- The face on which a robot's user mounts grippers, to ISO 9409-1-50-7-M6: Ø63 rim, Ø31.5 centring bore, seven M6 and one 6 mm dowel hole on Ø50.
- Datum: output face of the gear that turns it; heights toward the tool. The tool face must be at 38 mm.
- Gear output: Ø48 outside, stands 2 mm out of its fixed case; six M5 threads 8.5 deep on Ø27, the first at 0°, slot for a 4 mm dowel at radius 19 and 30°.
- Housing round it: ends at height 26 and holds a 60 × 70 × 7 lip seal from 18 to 25, which runs on this part. Its end has a notch 3 mm wide at 67.5°; a key dropped into it and into a like notch in this part's rim sets the axis at zero.
- Loads: 200 N, 50 N m bending, 56 N m peak torque.
- Turns at up to 394°/s, in coolant.
- Quantity: 600 a year.

Grippers are screwed to this part and a seal lip runs on it, so it is steel, C45, turned and then blackened.

The body is 60 mm across, the seal's own size, and that track is ground. At 394°/s the lip rubs at only 0.03 × 6.9 = 0.2 m/s, but coolant carries grit under it, which would wear a groove in soft C45. So the track is induction-hardened to 55 HRC, 1 mm deep, before it is ground. The 63 mm rim starts at 27 mm, 1 mm clear of the housing, and is 11 mm thick.

A recess 1.5 mm deep centres the part on the gear's 48 mm output. The six M5 screws have to go in from the tool side, inside the M6 circle. I sink their heads 20 mm, which leaves 18 mm under them and 7 mm of thread in the gear. These holes and the 12 mm one in the middle let coolant down to the gear's face, and that joint opens behind the lip seal; bare metal faces wouldn't keep it out of the gear. So I seal the joint with anaerobic flange sealant. Blackening leaves oil on the steel, so both faces are degreased first. The sealant goes on this part in a thin coat round all seven holes, and stops 3 mm short of the recess's wall, to keep what is squeezed out away from the gear's bearing. Metal still meets metal, so the tool face stays at 38 mm. The joint cures for a day before it meets coolant.

Their 9 mm pockets reach 18 mm from the axis, beyond the centring bore's 15.75. They interrupt that bore, and the tool centres on the arcs between them.

The part in build123d (millimetres):

```python
"""Tool flange. ISO 9409-1-50-7-M6. The pockets for its own six screws interrupt the centring bore."""

import math
from collections import namedtuple
from build123d import *

X, Y, Z = Vector(1, 0, 0), Vector(0, 1, 0), Vector(0, 0, 1)
CUT = Mode.SUBTRACT
FLANGE_OUT = 132
STOCK = 3
LEAD_IN = 0.5
PLAY = 0.04
PRESS = 0.02
PITCH = {3: 0.5, 4: 0.7, 5: 0.8, 6: 1, 8: 1.25, 10: 1.5, 12: 1.75, 14: 2, 25: 1.5}  # M25: a gland's thread
CLEARANCE = {3: 3.4, 4: 4.5, 5: 5.5, 6: 6.6, 8: 9, 10: 11, 12: 13.5, 14: 15.5, 16: 18}
DOWEL_L = {4: 10, 5: 12, 8: 20}  # ISO 2338. The flange is centred on the gear by its recess, and clocked by a dowel that is pressed half its length into the flange
NOTCH = 3
Holes = namedtuple("Holes", "spots way d depth thread through sink fine", defaults=(0, False, None, 0))
Seat = namedtuple("Seat", "at way steps")
Notch = namedtuple("Notch", "at way out")


def facing(way, at=(0, 0, 0)):
    """The plane through at that looks along way."""
    return Plane(at, x_dir=Y if abs(way.X) > 0.5 and abs(way.Y) < 0.5 else X, z_dir=way)


def polar(r, degrees):
    return r * math.cos(math.radians(degrees)), r * math.sin(math.radians(degrees))


def spaced(count, first=0):
    return [first + 360 * k / count for k in range(count)]


def ring(at, way, circle, angles):
    return [facing(way, at).from_local_coords(polar(circle / 2, a)) for a in angles]


def tapped(spots, way, m, depth, through=False):
    return Holes([Vector(p) for p in spots], way, m, depth, m, through)


def clear(spots, way, m, depth, sink=None):
    return Holes([Vector(p) for p in spots], way, CLEARANCE[m], depth, 0, True, sink)


def pressed(spots, way, d, through=0):
    return slip(spots, way, d, through)._replace(d=d - PRESS)


def slip(spots, way, d, through=0):
    return Holes([Vector(p) for p in spots], way, d, through or DOWEL_L[d] / 2 + 2, 0, through > 0)


def notch_at(at, way, r, angle):
    out = ring(Z * 0, way, 2, [angle])[0]
    return Notch(at + out * r, way, out)


def pitch_of(holes):
    return holes.fine or PITCH.get(holes.thread, 0)


def tap_drill(m, fine=0):
    return round(m - (fine or PITCH[m]) + 0.01, 1)


def drilled_depth(holes):
    return holes.depth + 3 * pitch_of(holes) if holes.thread and not holes.through else holes.depth


J6_OUTPUT = 48
J6_OUTPUT_CIRCLE = 27
J6_LONG = 38
J6_GEAR_OUT = 56
NOSE_L = 56
NOSE_SEAL = (60, 70, 7)
TOOL_D, TOOL_T, TOOL_BORE, TOOL_CIRCLE, TOOL_GRIP, TOOL_PILOT = 63, 11, 31.5, 50, 18, 1.5  # ISO 9409-1-50-7-M6
TOOL_L = FLANGE_OUT - J6_GEAR_OUT - J6_LONG
J6_DOWEL = (38, [30])
TOOL_TAPS = tapped(ring(Z * TOOL_L, Z, TOOL_CIRCLE, spaced(8, 270)[1:]), Z, 6, 10)
TOOL_DOWEL = Holes(ring(Z * TOOL_L, Z, TOOL_CIRCLE, [270]), Z, 6, 10)
TOOL_HOLES = clear(ring(Z * TOOL_L, Z, J6_OUTPUT_CIRCLE, spaced(6)), Z, 5, TOOL_L, (9, TOOL_L - TOOL_GRIP))
TOOL_GEAR_DOWEL = pressed(ring(Z * 0, Z, *J6_DOWEL), -Z, 4)
TOOL_NOTCH, NOSE_NOTCH = [notch_at(Z * z, Z, r, 67.5) for z, r in ((TOOL_L, TOOL_D / 2 - 0.5), (NOSE_L, NOSE_SEAL[1] / 2 + 4))]


def outline(on, points):
    """A polygon on a plane; a third number rounds that corner."""
    with BuildSketch(on) as sketch:
        Polygon(*[p[:2] for p in points], align=None)
        for p in points:
            if len(p) > 2:
                fillet(sketch.vertices().sort_by_distance((p[0], p[1], 0))[0], p[2])
    return sketch.sketch


def stadium(on, centres, d, angle=0):
    with BuildSketch(on) as sketch:
        SlotCenterToCenter(centres, d, rotation=angle)
    return sketch.sketch


def spin(profile, on=Plane.XY, mode=Mode.ADD):
    """Revolves a profile of (radius, height) about the plane's normal."""
    return revolve(outline(Plane(on.origin, x_dir=on.x_dir, z_dir=-on.y_dir), profile), Axis(on.origin, on.z_dir), mode=mode)


def drill(*groups):
    for holes in groups:
        r, deep = holes.d / 2, drilled_depth(holes)
        core = tap_drill(holes.thread, holes.fine) / 2 if holes.thread else r
        mouth = [(holes.sink[0] / 2, 0), (holes.sink[0] / 2, -holes.sink[1]), (r, -holes.sink[1])] if holes.sink else [(r, 0)]
        below = [(core, -holes.depth), (core, -deep)] if deep > holes.depth else []
        point = 0 if holes.through else core * math.tan(math.radians(31))
        tool = spin([(0, 0), *mouth, (r, -holes.depth), *below, (0, -deep - point)], mode=Mode.PRIVATE)
        with Locations(*[facing(holes.way, p) for p in holes.spots]):
            add(tool, mode=CUT)


def bore(*seats):
    """Stepped bores, each step with its lead-in."""
    for seat in seats:
        profile, top = [(0, STOCK)], 0
        for d, deep in seat.steps:
            profile += [(d / 2 + LEAD_IN, STOCK)] * (top == 0) + [(d / 2 + LEAD_IN, -top), (d / 2, -top - LEAD_IN), (d / 2, -deep)]
            top = deep
        spin([*profile, (0, -top)], facing(seat.way, seat.at), CUT)


def cut_notch(notch):
    extrude(stadium(Plane(notch.at + notch.out * 5, x_dir=notch.out, z_dir=-notch.way), 10, NOTCH), NOTCH, mode=CUT)


TOOL_SEATS = Seat(-Z * TOOL_PILOT, -Z, [(J6_OUTPUT, TOOL_PILOT)]), Seat(Z * TOOL_L, Z, [(TOOL_BORE, TOOL_L - TOOL_GRIP)])
TOOL_VENT = 12  # lets coolant down to the gear's face, as the screw holes do: that joint is closed with flange sealant


def tool_flange_profile():
    body, head = NOSE_SEAL[0] / 2, TOOL_D / 2 - PLAY / 2
    return [(body - 1, -TOOL_PILOT), (body, 1 - TOOL_PILOT), (body, TOOL_L - TOOL_T), (head, TOOL_L - TOOL_T), (head, TOOL_L - 1), (head - 1, TOOL_L)]


with BuildPart() as part:
    spin([(TOOL_VENT / 2, -TOOL_PILOT), *tool_flange_profile(), (TOOL_VENT / 2, TOOL_L)])
    bore(*TOOL_SEATS)
    drill(TOOL_TAPS, TOOL_DOWEL, TOOL_HOLES, TOOL_GEAR_DOWEL)
    cut_notch(TOOL_NOTCH)

result = part.part
```
